- Links the two neck joints of a small soccer robot: it turns with the pan motor and carries the nodding head.
- Pan horn, facing up: 22 mm across, four M2 threads on a 16 mm circle at 45°. An 8 mm pilot and a 2 mm dowel, 8 mm off centre, locate it.
- Tilt axis: sideways, 30 mm above the pan horn's face and crossing the pan axis.
- The tilt motor's horn has the same pattern, pilot and dowel. The idler wheel opposite has only the four threads. Their outer faces are 42 mm apart.
- The motor case sweeps a 14.5 mm radius below the tilt axis.
- In a fall the face is pushed back 13 mm above the tilt axis, with about 77 N, until the motor gives way at 1.0 N m.
- Indoor use. Build rate: 20 a year.

Three parallel or square faces with holes suggest a bent U. I use 2 mm 5052 sheet, laser-cut, with a 2 mm inner bend radius. Pilot and dowel holes are reamed after bending, since bending can shift them.

The fall sets the thickness. The leg on the motor's side brings half the push and all the motor torque to the base: 38.5 N × 29 mm + 1,000 = 2,120 N mm. That twists the base strip, which is 17.6 mm wide between and beside its screw holes, at 3 × 2,120 / (17.6 × 2²) = 90 MPa. Shear yield is about 110 MPa. A 1.5 mm sheet would reach 161 MPa and stay bent.

Legs and base are 22 mm wide, the same as the horns, with round ends about the tilt axis. The legs stand straight up, and the case passes well above the base and its screw heads.

The model, in build123d:

```python
"""Neck yoke."""

import math
from build123d import *

NECK_H = 30
SHEET = 2
M2_CLEAR = 2.2
HORN_PCD = 16
PILOT_HOLE = 8
DOWEL_D = 2
DOWEL_HOLE = DOWEL_D + 0.02  # reamed to slip
HORN_FACE = 21  # from the servo's middle; the idler lies as far the other way
HORN_HOLES = [(HORN_PCD / 2 * math.cos(math.radians(a)), HORN_PCD / 2 * math.sin(math.radians(a))) for a in range(45, 360, 90)]
DOWEL_ASIDE, DOWEL_UP, _, DOWEL_DOWN = CROSS_HOLES = [(HORN_PCD / 2 * u, HORN_PCD / 2 * v) for u, v in ((1, 0), (0, 1), (-1, 0), (0, -1))]
EYE_R = 11
CUT, KEEP = Mode.SUBTRACT, Mode.INTERSECT
THROUGH = 200


def side(x=0):
    """Sketch plane with (y, z) coordinates; it extrudes toward +x."""
    return Plane.YZ.offset(x)


def front(y=0):
    """Sketch plane with (x, z) coordinates; it extrudes toward -y."""
    return Plane.XZ.offset(-y)


def level(z=0):
    return Plane.XY.offset(z)


def both_halves(half):
    return [*half, *((-u, *rest) for u, *rest in reversed(half))]


def outline(plane, corners, grow=0):
    if sum(a[0] * b[1] - b[0] * a[1] for a, b in zip(corners, [*corners[1:], corners[0]])) < 0:
        corners = corners[::-1]
    with BuildSketch(plane) as sketch:
        Polygon(*[c[:2] for c in corners], align=None)
        for u, v, radius in (c for c in corners if len(c) == 3):
            fillet(sketch.vertices().sort_by_distance((u, v, 0))[0], radius)
        if grow:
            offset(amount=grow)
    return sketch.sketch


def horn_pattern(plane, *centres, dowel=DOWEL_DOWN):
    with BuildSketch(plane) as sketch:
        with Locations(*centres):
            Circle(PILOT_HOLE / 2)
            with Locations(*HORN_HOLES):
                Circle(M2_CLEAR / 2)
            with Locations(dowel):
                Circle(DOWEL_HOLE / 2)
    return sketch.sketch


def channel(plane, u0, u1, floor, tip, t=SHEET):
    """Section of a bent U with inner faces at u0, u1 and v = floor; its legs end at v = tip."""
    back = floor - math.copysign(t, tip - floor)
    return outline(plane, [(u0, tip), (u0, floor, t), (u1, floor, t), (u1, tip), (u1 + t, tip), (u1 + t, back, 2 * t), (u0 - t, back, 2 * t), (u0 - t, tip)])


def yoke_leg(plane, width, base):
    """A leg from its base at v = base to a round end about the origin."""
    end = -math.copysign(width / 2, base)
    return outline(plane, both_halves([(width / 2, base), (width / 2, end, width / 2 - 0.1)]))


eye = side().shift_origin((0, 0, NECK_H))
with BuildPart() as yoke:
    extrude(yoke_leg(eye, 2 * EYE_R, -NECK_H), THROUGH, both=True)
    extrude(channel(front(), -HORN_FACE, HORN_FACE, SHEET, THROUGH), THROUGH, both=True, mode=KEEP)
    extrude(horn_pattern(eye, (0, 0)), THROUGH, both=True, mode=CUT)
    extrude(horn_pattern(level(), (0, 0)), SHEET, mode=CUT)

result = yoke.part
```
